The frame of a small pick-and-place head carries a lift motor behind it and a vertical guide in front, and bolts to a gantry. 400 a year, indoors.

Datum: the motor shaft's axis at the front face; x across, y up, in mm.

- Lift motor behind: pilot 22 × 2, four M3 at ±15.5, ±15.5. A crank hub of 6.7 radius turns 3.5 deep behind the front face.
- Guide rail, 9 wide and 60 long, centred at (0, -48): M3 at y -33, -53 and -73. It needs a fixed straight line. Its block passes 2 above the face.
- Host behind: x ±15, y -27, -49 and -71, by M4 from behind or M3 from the front. Moving parts pass over these.
- M3 posts at (14, -41.8), (14, -77.75) and (22, 2).
- Sensor under the lower end, y -82.5: two M2.5 at x -9 and -17, 2.3 behind the face.
- Cable clip, M3, on the +x edge at y -60.
- Loads: 0.5 N m from the motor, 8 N at a nozzle 32 in front.

The rail must line up with the motor's shaft, so I mill the rail's seat, the 22 mm pilot bore and the face holes in one set-up from 6061-T6. The hub turns inside that bore.

The plate is 6.5 mm thick. Motor screw heads sink 3.8 mm, leaving 2.7 mm under them. Host holes are counterbored 3.2 mm, which hides an M3 head from the moving parts. The remaining 3.3 mm is tapped M4: its core passes the M3 from the front, and its thread takes the M4 from behind.

Two press holes of 2.48 mm beside the rail take 2.5 mm dowels as its straight edge. They may stand 1.5 mm proud, under the block's 2 mm gap.

The post at x = 22 lies beyond the 42.5 mm body. A wing out to x = 26 carries it, and its edge takes the clip's thread. The wing's edge ends 6 mm above the shaft and slopes back to the body, with a 6 mm radius at its root. Anodising finishes the plate.

The part in CadQuery (millimetres):

```python
"""Base plate."""

from math import cos, radians, tan
import cadquery as cq

POINT = tan(radians(31))  # height of a 118 degree drill point over its radius
CORE = {2: 1.6, 2.5: 2.05, 3: 2.5, 4: 3.3, 5: 4.2}
CLEAR = {2: 2.4, 2.5: 2.9, 3: 3.4}
EDGE = 0.3  # chamfer of milled edges and bore mouths
CRANK_R = 10.5
CRANK_ANGLE = 4  # past top dead centre, with the carriage raised
THROW = CRANK_R * (1 + cos(radians(CRANK_ANGLE)))  # to bottom dead centre; an overrun turns the crank all round, and it meets nothing
ROLLER_ROOT = 10.5
TYRE_CORD = 2
TYRE_R = ROLLER_ROOT / 2 + TYRE_CORD
LIFT_SQUARE, LIFT_PILOT = 31, 22  # NEMA 17
RAIL_L = 60
RAIL_W = 9
RAIL_PITCH = 20
RAIL_AT = -48  # its middle, from the lift shaft
RAIL_END = 5  # from its lower end to the first screw
RAIL_HOLES = [RAIL_AT - RAIL_L / 2 + RAIL_END + k * RAIL_PITCH for k in range(3)]
CARRIAGE_TOP = 38
EAR_TOP = -11
LUG_L = 7
SPRING_X = 22
BLOCK_AT = CRANK_R * cos(radians(CRANK_ANGLE)) - TYRE_R - CARRIAGE_TOP  # the raised block's middle, from the lift shaft
SENSOR_PITCH = 8
LIFT_SENSOR_X = -2.3
LIFT_SENSOR_Y = -13
POST_NECK_D = 3
SPRING_HIGH = 2  # the plate's post, from the lift shaft
PLATE_L, PLATE_W, PLATE_T, PLATE_TOP = 104, 42.5, 6.5, 21.5
PLATE_BOTTOM = PLATE_TOP - PLATE_L
WING_X, WING_TOP, WING_R = 26, 6, 6  # wing along the far edge, for the spring post and the clip
SINK_D, MOTOR_SINK, HOST_SINK = 6, 3.8, 3.2
HOST_TAP = 4  # under each counterbore: its core passes an M3 from the front, its thread takes an M4 from behind
MOTOR_HOLES = [(x * LIFT_SQUARE / 2, y * LIFT_SQUARE / 2) for x in (-1, 1) for y in (-1, 1)]
HOST_HOLES = [(x, -27 - 22 * k) for x in (-15, 15) for k in range(3)]  # the far row mirrors the near one
PLATE_SPARES = [(-16.7, -36.3), (-16.7, -43.3)]
DOWEL_D = 2.5
DOWEL_HOLE = 2.48
DOWELS = [(RAIL_W / 2 + DOWEL_D / 2, RAIL_AT + y) for y in (-13, 24)]
BUFFER_CORD, OVERRUN, STOP_X = 2, 0.5, 14  # travel stops beyond the crank's whole throw: an O-ring on the neck of a post
STOP_REACH = OVERRUN + POST_NECK_D / 2 + BUFFER_CORD
STOPS = [(STOP_X, BLOCK_AT + EAR_TOP + STOP_REACH), (STOP_X, BLOCK_AT + EAR_TOP - LUG_L - THROW - STOP_REACH)]
PLATE_M3 = [*[(0, y) for y in RAIL_HOLES], *STOPS, (SPRING_X, SPRING_HIGH)]
CLIP_Y = -60  # tapped hole for the clip, in the wing's edge
EDGE_TAP, EDGE_DRILL = 5.5, 6.5


def tapped(d, thread, depth):
    """A blind tapped hole, down from z = 0."""
    r = CORE[d] / 2
    return (
        cq.Workplane("XZ")
        .polyline([(0, 0), (d / 2, 0), (d / 2, -thread), (r, -thread), (r, -depth), (0, -depth - POINT * r)])
        .close()
        .revolve(360, (0, 0), (0, 1))
    )


w = PLATE_W / 2
root = (w, WING_TOP + WING_X - w)

plate = (
    cq.Workplane("XY")
    .polyline([(-w, PLATE_TOP), (-w, PLATE_BOTTOM), (WING_X, PLATE_BOTTOM), (WING_X, WING_TOP), root, (w, PLATE_TOP)])
    .close()
    .extrude(-PLATE_T)
    .edges(cq.selectors.NearestToPointSelector((*root, -PLATE_T / 2)))
    .fillet(WING_R)
    .pushPoints([(0, 0)])
    .hole(LIFT_PILOT)  # NEMA 17 pilot
    .faces("<Z")
    .edges()
    .chamfer(EDGE)
    .pushPoints(MOTOR_HOLES)
    .cboreHole(CLEAR[3], SINK_D, MOTOR_SINK)
    .pushPoints(HOST_HOLES)
    .cboreHole(HOST_TAP, SINK_D, HOST_SINK)
    .pushPoints(PLATE_SPARES)
    .hole(3)
    # outline and bore mouths; the holes below stay sharp
    .faces(">Z")
    .edges()
    .chamfer(EDGE)
    .pushPoints(PLATE_M3)
    .hole(3)
    .pushPoints(DOWELS)
    .hole(DOWEL_HOLE)
)

sensor_hole = tapped(2.5, EDGE_TAP, EDGE_DRILL).rotate((0, 0, 0), (1, 0, 0), 90)
for s in (-1, 1):
    plate = plate.cut(sensor_hole.translate((LIFT_SENSOR_Y + s * SENSOR_PITCH / 2, PLATE_BOTTOM, LIFT_SENSOR_X)))

clip_hole = tapped(3, EDGE_TAP, EDGE_DRILL).rotate((0, 0, 0), (0, 1, 0), 90)
plate = plate.cut(clip_hole.translate((WING_X, CLIP_Y, -PLATE_T / 2)))

result = plate
```
